This part joins a swivelling fan head to the bearings on its fixed post.
- Two sealed ball bearings, 35 mm outside and 10 wide, lie with their outer faces 50 mm apart.
- The head's base is a steel tube with a flat floor 5 mm thick. The upper bearing's top face is level with the floor's upper side.
- The floor has a slot 42.1 mm wide that ends in a half circle round the post and is open to one end of the tube, so that the tube can slide on sideways.
- M5 screws may go up into the floor from below.
- A motor hangs under the floor from 39 mm off the axis, on the side away from the slot's opening.
- Leaning on the fan tilts the joint with 123 N m.
- Wet and dirty outdoors; 300 a year.

Tilt is the hard load. With 40 mm between the bearings' centres, 123 N m puts 3.1 kN on each, so they sit as far apart as the 50 mm allows, one at each end.

The hub is turned from 6061-T6 and anodised, which stands the wet and keeps the head light. Each seat is 34.985 mm, a light press fit, and ends at a 30 mm bore that stops the outer ring. The body is 44 mm in diameter.

A 72 mm flange, 5 mm thick, bears against the floor from below and stays 3 mm clear of the motor. Above it, a 42 mm pilot fills the slot's round end and centres the head.

Four 5.5 mm screw holes lie on a 62 mm circle. Spaced evenly at 45 degrees, two of them would be 21.9 mm from the slot's middle line and break into its edge at 21.05. They sit at 60 degrees instead, 26.8 mm out.

CAD program (FreeCAD, mm):

```python
"""Swivel hub."""

import math
import FreeCAD as App
import Part
from FreeCAD import Vector

CLEAR = {3: 3.4, 4: 4.5, 5: 5.5, 6: 6.6, 8: 9, 10: 11}
SWIVEL_BEARING = (17, 35, 10, 22.8)  # 6003
SWIVEL_HUB = [(44, 40), (72, 5), (42, 5)]
SWIVEL_HUB_LONG = sum(length for _, length in SWIVEL_HUB)
SWIVEL_HUB_BORE = [(34.985, SWIVEL_BEARING[2]), (30, SWIVEL_HUB_LONG - 2 * SWIVEL_BEARING[2]), (34.985, SWIVEL_BEARING[2])]
SWIVEL_HUB_PCD, SWIVEL_HUB_ANGLES = 62, (60, 120, 240, 300)


def polar(radius, angle):
    return radius * math.cos(math.radians(angle)), radius * math.sin(math.radians(angle))


def contour(steps, edge=0.5, inside=False):
    """(radius, z) along steps of (diameter, length) from z = 0; outer corners and a bore's mouths are chamfered."""
    points, z = [], 0
    for k, (d, length) in enumerate(steps):
        for end, other, way in ((z, k - 1, 1), (z + length, k + 1, -1)):
            free = not 0 <= other < len(steps)
            c = edge * free if inside else min(edge, max(d - (0 if free else steps[other][0]), 0) / 4, length / 3)
            points += [(d / 2 + (c if inside else -c), end), (d / 2, end + way * c)][::way] if c else [(d / 2, end)]
        z += length
    return points


def lathe_section(steps, bore, edge=0.5):
    """Half the section of a turned piece; bore is a list of steps."""
    outline = contour(steps, edge) + contour(bore, edge, True)[::-1]
    points = [Vector(r, 0, z) for r, z in outline]
    return Part.Face(Part.makePolygon(points + points[:1]))


hub = lathe_section(SWIVEL_HUB, SWIVEL_HUB_BORE).revolve(Vector(0, 0, 0), Vector(0, 0, 1), 360)
holes = [
    Part.makeCylinder(CLEAR[5] / 2, SWIVEL_HUB_LONG, Vector(*polar(SWIVEL_HUB_PCD / 2, a), 0))
    for a in SWIVEL_HUB_ANGLES
]

result = hub.cut(holes)
Part.show(result)
```
